Adjustable seat for the first stop in a pipette with a 63.6 mm² piston.
- Datum: top of the barrel, z = 0.
- Handle: internal thread M17 x 0.75, z 0 to 9.1. The part goes in from below, through that thread.
- Stop sleeve: its rim, 14.3 to 15.4 across, presses up on the part's lower face with 9 N. That face stands at z 0.75 in the middle setting and must move 0.75 each way.
- Piston flange: 13.2 across, slides right through.
- Counter above: fixed skirt at z 11.35, the upper limit.
- Lock: a slider in front, z 9.1 to 11.5, whose teeth will be cut to suit; it may reach in to radius 7.6. With the lock lifted, a pin reaches in from the front at z 8.2 to 11.5.
- Steps of 2 µL or finer, 30,000 pieces a year, autoclaved at 121 °C.

With the thread given, one turn shifts the stop 0.75 mm, or 47.7 µL. A crown of 48 teeth therefore makes one tooth 1 µL, and one turn each way uses the full travel.

The part is a PPS-GF40 moulding, since its lower face sets the delivered volume and must not creep or grow in steam.

- The threaded body is 7.45 high, about ten turns, so the 9 N hardly loads it and it sits square.
- The crown is 2.4 high and 16.1 across. That is just under the handle's thread crests at 16.2, so it passes through them from below. At the lowest setting it still overlaps the lock by 0.75.
- The teeth are Vs, 0.5 deep, which a pin can push from either side.
- The bore is 13.44 at the top and opens by 0.5° downward: at least 0.12 mm round the flange. Its upper edge is flared to lead the flange in.
- Two slots below, 1.6 wide, take the assembly driver.

CAD program (CadQuery, mm):

```python
"""Calibration nut. Screwed in by two slots below; trimmed through the handle's slot by a pin in its crown.

Drawn with its lower face at z = 0, which in the middle setting is 0.75 above the top of the barrel.
Names that end in _z are heights above the orifice of the pipette's tip; the top of the barrel is at 188.
"""

from math import cos, pi, radians, sin, tan
import cadquery as cq

draft = 0.5
lean = tan(radians(draft))
flange_d = 13.2
barrel_top_z = 188
lead_in = 0.3
calibrator_d = 17
trim = 0.75
crown_z = 198.6
crown_h = 2.4
crown = (8.05, 0.5, 48)
calibrator_z = barrel_top_z + trim


def serrated(z, radius, depth, count):
    """A rim of V teeth, with a gap on each axis."""
    points = []
    for k in range(2 * count):
        r = radius if k % 2 else radius - depth
        points.append((r * cos(pi * k / count), r * sin(pi * k / count)))
    return cq.Workplane("XY", origin=(0, 0, z)).polyline(points).close()


top, bore = crown_z - calibrator_z, flange_d / 2 + 0.12

cavity = (
    cq.Workplane("XZ")
    .polyline([(0, 0), (bore + top * lean, 0), (bore, top - 2 * lead_in), (bore + 0.2, top), (0, top)])
    .close()
    .revolve(360, (0, 0, 0), (0, 1, 0))
)
slots = cq.Workplane("XY").box(calibrator_d + 1, 1.6, 1.2, centered=(True, True, False))

nut = (
    cq.Workplane("XY")
    .circle(calibrator_d / 2)
    .extrude(top - crown_h)
    .union(serrated(top - crown_h, *crown).extrude(crown_h))
    .cut(cavity)
    .cut(slots)
)

result = nut
```
